This shaft end turns a tipping tray in a waste bin and carries one side of it: up to 6 N m, and about 950 N across when a dropped item lands on that side. From the outer face of the tray's 3 mm side plate, going inward, it passes a 15 mm hole in that plate, a 15 mm bore ball bearing from 7.8 to 12.8 mm, and a 3 mm drive plate with a 10 mm square hole from 15.4 to 18.4 mm, behind which 10 mm are free; the side plate has four M3 studs on a 28 mm circle, in line with the square hole's corners when the tray is level, and ends 22 mm from the axis. The drive plate's mount is held by M3 screws in 3.4 mm holes, so the plate can sit 0.2 mm off the axis. It must go in and out by hand from outside, float lengthwise, and put no weight on the drive plate. Yearly need: 150, for damp indoor use.

Torque and weight have to part ways here, so the stub has a round journal for the bearing and a square for the drive. It is turned from 303 bar, which machines well and stands the damp; the square is then milled and the flange drilled in one set-up.

The journal is 14.97 mm, a greased sliding fit that pushes in by hand and floats. It runs 13.9 mm from the flange, just past the bearing. The landing item bends it at the flange with 950 N × 10.3 mm = 9.8 N m, or 30 MPa, so the bearing's bore sets its diameter and not strength.

The nose is 13 mm round with a 9.5 mm square. Its end stands 1.5 mm through. The square's play keeps weight off the drive plate: its 0.25 mm to each side clears the 0.2 mm that the plate can sit off the axis, so the plate, which covers its mount's screws, needs no truing. A 9.9 mm square would have only 0.05 mm to each side, and could load the plate or fail to enter it. The price is that the tray has up to 3.3 degrees of slack each way. A 38 × 3 mm flange with four 3.4 mm holes takes the studs, and 0.5 mm chamfers lead the stub in.

The model, in build123d:

```python
"""Drive stub. Its flange lies on the outer face of the tray's side plate at z = 0, and z points inward, through the bearing to the drive plate. It is greased and pushed into the bearing by hand, and floats there."""

import math
from build123d import *

PLATE = 3  # the tray's side plate
CLEAR = {2: 2.4, 2.2: 2.5, 2.5: 2.9, 2.9: 3.2, 3: 3.4, 4: 4.5, 5: 5.5, 6: 6.6}  # clearance hole by screw
DRILL_POINT = 118
TILT_SERVO = (58, 34, 44)
TILT_HORN_TOP = 3.5
SAVER_L = 15
DRIVE_SQUARE = 10
DRIVE_PLAY = 0.5  # half of it to each side, as the drive plate can sit 0.2 off the axis
LEAD_IN = 0.5
YOKE_GAP = 68
YOKE_T = 4
YOKE_OUT = YOKE_GAP / 2 + YOKE_T
TILT_BEARING = (8, 16, 5)
DRIVE_BEARING = (15, 24, 5)
FLANGE_W = 1.1
PIVOT_SPACER = (10, 5)
TILT_FACE_X = TILT_SERVO[2] - YOKE_GAP / 2
CRADLE_IN = YOKE_OUT + PIVOT_SPACER[1] + TILT_BEARING[2] - FLANGE_W - PLATE  # inner face of the tray's side plate, from the tray's middle
CRADLE_OUT = CRADLE_IN + PLATE
STUB_FLANGE, STUB_CIRCLE, STUB_NOSE = (38, 3), 28, (13, 6)  # the square is milled on the nose
STUB_D = DRIVE_BEARING[0] - 0.03  # f7: it slides in the drive bearing
STUB_L = CRADLE_OUT - TILT_FACE_X - TILT_HORN_TOP - SAVER_L + 1.5  # its nose stands through the drive plate
UP = (Align.CENTER, Align.CENTER, Align.MIN)
DOWN = (Align.CENTER, Align.CENTER, Align.MAX)


def polar(radius, angle):
    return radius * math.cos(math.radians(angle)), radius * math.sin(math.radians(angle))


def bolt_circle(diameter):
    return [polar(diameter / 2, 45 + 90 * k) for k in range(4)]


def drill(places, diameter, depth, point=False):
    """A hole down from each place, with the drill's point if it is blind."""
    with Locations(*places):
        Cylinder(diameter / 2, depth, align=DOWN, mode=Mode.SUBTRACT)
        if point:
            with Locations((0, 0, -depth)):
                Cone(0, diameter / 2, diameter / 2 / math.tan(math.radians(DRILL_POINT / 2)), align=DOWN, mode=Mode.SUBTRACT)


shoulder = STUB_L - STUB_NOSE[1]
with BuildPart() as part:
    for diameter, start, end in ((STUB_FLANGE[0], -STUB_FLANGE[1], 0), (STUB_D, 0, shoulder), (STUB_NOSE[0], shoulder, STUB_L)):
        with Locations((0, 0, start)):
            Cylinder(diameter / 2, end - start, align=UP)
    rims = part.edges().filter_by(GeomType.CIRCLE).group_by(Axis.Z)
    chamfer([rims[0][0], rims[-1][0], rims[-2].sort_by(SortBy.RADIUS)[-1]], LEAD_IN)
    with BuildSketch(Plane.XY.offset(shoulder)):
        Circle(STUB_NOSE[0])
        Rectangle(DRIVE_SQUARE - DRIVE_PLAY, DRIVE_SQUARE - DRIVE_PLAY, mode=Mode.SUBTRACT)
    extrude(amount=STUB_NOSE[1], mode=Mode.SUBTRACT)
    drill(bolt_circle(STUB_CIRCLE), CLEAR[3], STUB_FLANGE[1])

result = part.part
```
